The deck of a camera quadcopter carries the battery, which is strapped round it on a rubber pad.
- Datum: body centre, y aft, in mm.
- It lies on eight M3 posts at (±20, −105), (±12, −41), (±12, 43.5) and (±12.5, 118.5).
- The pad is 33 wide and 74 long, centred at y 2. The 0.65 kg pack presses on it with up to 50 N.
- The straps must not creep fore or aft.
- Two camera plates, 2.5 thick, reach up into it at x ±13.25, from y −106.5 to −99.5.
- Two battery leads, 4.6 thick, rise through it side by side near y 105. They are already soldered when the deck goes on.
- An antenna nut, 8 across flats, stands at (0, 132).
- Outdoors, −15 to 40 °C. 400 a year, low mass.

The load sits between posts 84.5 mm apart. Spread over the pad, 50 N bends the plate with 0.59 N m. Three 20 mm windows under the pad leave two rails, 7 × 2 mm each, which see about 64 MPa. That is little for 7075-T6.

The plate is 34 mm wide where the straps go round and about 42 mm just beyond, so these shoulders stop them from creeping outwards. The shoulders are 65 mm apart and a strap between them can still slide, so one strap must be set against each. The tail is notched from its rear edge: the deck can be lowered round leads that are already soldered, and it stays clear of the antenna nut.

More windows lighten the nose and tail. Pockets from below leave a 0.8 mm skin, so the upper face stays smooth. Slots with round ends take the camera plates' tabs.

It is milled from 2 mm sheet, and the cutter also breaks the edges by 0.3 mm on both faces, which the program does not draw. Two 2.2 mm holes sit beside the notch.

CAD program (CadQuery, mm):

```python
"""Top plate."""

import math

import cadquery as cq

M2_CLEAR, M3_CLEAR = 2.2, 3.2
PIVOT_Y = -117
TOP_T = 2
SKIN = 0.8
BAY_R = 2.1
TOP_EDGE = [(0, -105, 13), (9, -109.5, 5), (11, -115, 2), (21, -115, 7), (26, -106, 8), (23.5, -99.5, 4), (19.5, -97, 3), (19.5, -48, 3), (20.7, -45, 3), (20.7, -38, 3), (17, -33, 3), (17, 32, 3),
            (21, 37, 3), (21, 47, 8), (14, 95.5, 2), (19.5, 102.5, 3), (14.8, 122, 3), (10, 126.5, 1.5), (7.5, 106, 10), (4, 98.5, 3.5)]
TOP_SLOT = [(0, -96, 3), (5.5, -90, 3), (5.5, -63, 3), (0, -56, 3)]
TOP_WINDOW = [(0, 49.5, 6), (11.5, 56, 2), (5, 86, 4)]
PAD_WINDOW, PAD_WINDOW_PITCH = (20, 20), 22.5  # under the battery pad
TOP_BAYS = ([[(10, -104.5), (10, -98)], [(5.5, -55.5), (5.5, -47)], [(8, -45), (8, -33)], [(8, 37), (8, 48)]], [[(7.5, -96), (17.5, -96), (17.5, -47), (7.5, -47)]])
TAIL_HOLE = (9, 102)
NOSE_POST, FRONT_POST, REAR_POST, TAIL_POST = (20, -105), (12, -41), (12, 43.5), (12.5, 118.5)
PAD_Y = 2
CHEEK_T = 2.5
CHEEK_GAP = 24
TAB_PLAY = 0.2
TAB_INSET = 0.4
HIGH_TAB = (10.5, 17.5)


def paired(places):
    return [(side * x, y) for x, y in places for side in (1, -1)]


END_POSTS, MID_POSTS = paired([NOSE_POST, TAIL_POST]), paired([FRONT_POST, REAR_POST])
POSTS = END_POSTS + MID_POSTS
CHEEK_X = (CHEEK_GAP + CHEEK_T) / 2


def outline(corners):
    """Closed polyline with its own radius at each (x, y, radius) corner."""
    points = [cq.Vector(x, y, 0) for x, y, _ in corners]
    arcs = []
    for i, (_, _, r) in enumerate(corners):
        corner = points[i]
        back = (points[i - 1] - corner).normalized()
        ahead = (points[(i + 1) % len(points)] - corner).normalized()
        half_angle = back.getAngle(ahead) / 2
        reach = r / math.tan(half_angle)
        middle = corner + (back + ahead).normalized() * (r / math.sin(half_angle) - r)
        arcs.append([(p.x, p.y) for p in (corner + back * reach, middle, corner + ahead * reach)])

    sketch = cq.Workplane("XY").moveTo(*arcs[0][2])
    for start, middle, end in arcs[1:] + arcs[:1]:
        sketch = sketch.lineTo(*start).threePointArc(middle, end)
    return sketch.close()


def symmetric(half):
    return outline(half + [(-x, y, r) for x, y, r in half[::-1] if x])


def plate_bays(middle, pairs):
    return [symmetric([(x, y, BAY_R) for x, y in bay]) for bay in middle] + [outline([(side * x, y, BAY_R) for x, y in bay]) for bay in pairs for side in (1, -1)]


part = symmetric(TOP_EDGE).extrude(TOP_T)
for window in (TOP_SLOT, TOP_WINDOW):
    part = part.cut(symmetric(window).extrude(TOP_T))

pad_windows = (
    cq.Workplane("XY", origin=(0, PAD_Y, 0))
    .rarray(1, PAD_WINDOW_PITCH, 1, 3)
    .box(*PAD_WINDOW, TOP_T, centered=(True, True, False))
    .edges("|Z")
    .fillet(4)
)
part = part.cut(pad_windows)

for bay in plate_bays(*TOP_BAYS):
    part = part.cut(bay.extrude(TOP_T - SKIN))

tab_slots = (
    cq.Workplane("XY")
    .pushPoints(paired([(CHEEK_X, PIVOT_Y + sum(HIGH_TAB) / 2)]))
    .slot2D(HIGH_TAB[1] - HIGH_TAB[0] - 2 * TAB_INSET + CHEEK_T + TAB_PLAY, CHEEK_T + TAB_PLAY, 90)
    .extrude(TOP_T)
)
post_holes = cq.Workplane("XY").pushPoints(POSTS).circle(M3_CLEAR / 2).extrude(TOP_T)
tail_holes = cq.Workplane("XY").pushPoints(paired([TAIL_HOLE])).circle(M2_CLEAR / 2).extrude(TOP_T)

result = part.cut(tab_slots).cut(post_holes).cut(tail_holes)
```
